A turntable that swings 90° is locked by a caliper, and this is the part that the caliper grips. It has to hold 20 N m, with about 800 N of pinch.

Measured from the swivel axis: the disc hangs under a steel ring, 126 outside and 84 bore, which has six M4 threads on a 102 circle, the first at 30° when the turntable is at its start. Cables pass through the bore. The caliper is fixed at 0°. Its anvil is 24 wide from radius 114 outward, its jaw 10 wide from radius 118 outward, and a wall stands at 126.5. The turntable moves clockwise from its start.

A fixed read head and its carrier stand at 217°, from radius 69 to 129, at the disc's own height. The anvil's height may be a tenth of a millimetre out, and tightening mustn't lift or tilt the turntable. One per machine, 25 a year.

The lock needs a part that is stiff in turning and soft in height. A flat sheet is both. I use 1 mm stainless spring steel, laser-cut with brushed edges.

From the ring's edge to the anvil is 51 mm, and the pinch holds the sheet flat on the anvil, so it is held at both ends. A strip 100 wide and 1 thick bends there at roughly 12 x 193,000 x 8.3 / 51³ = 145 N/mm, so a tenth of height error loads the turntable with 14.5 N, under 2% of the pinch. In its own plane the disc easily takes the 165 N that 20 N m makes at radius 121.5.

A full circle would strike the read head. The gripping part is therefore a sector from -8° to 98°, of radius 125.5, 1 mm short of the caliper's wall. The 8° at each end keep the anvil covered at both ends of the swing. Inside, it is a plain ring that matches the steel one, 126 outside and 84 bore, with six 4.5 mm holes.

The model, in CadQuery:

```python
"""Brake disc. A sector that is stiff against turning, and gives in height to lie on the caliper's anvil"""

import math
import cadquery as cq

INNER_CLAMP_RELIEF = 84
INNER_CLAMP_PCD = 102
ENCODER_SEAT = 126
SWING = 90
DISC_R, DISC_T, DISC_MARGIN, DISC_CORNER = 125.5, 1, 8, 4
CLEAR = {3: 3.4, 4: 4.5, 5: 5.5, 6: 6.6, 8: 9}


def polar(r, angle):
    return (r * math.cos(math.radians(angle)), r * math.sin(math.radians(angle)))


sector = (
    cq.Workplane("XY")
    .lineTo(*polar(DISC_R, -DISC_MARGIN))
    .threePointArc(polar(DISC_R, SWING / 2), polar(DISC_R, SWING + DISC_MARGIN))
    .close()
    .extrude(DISC_T)
)
hub = cq.Workplane("XY").circle(ENCODER_SEAT / 2).extrude(DISC_T)

disc = (
    sector.union(hub)
    .edges("|Z")
    .fillet(DISC_CORNER)
    .faces(">Z")
    .workplane(origin=(0, 0, 0))
    .hole(INNER_CLAMP_RELIEF)
    .faces(">Z")
    .workplane(origin=(0, 0, 0))
    .polarArray(INNER_CLAMP_PCD / 2, 30, 360, 6)
    .hole(CLEAR[4])
)

result = disc
```
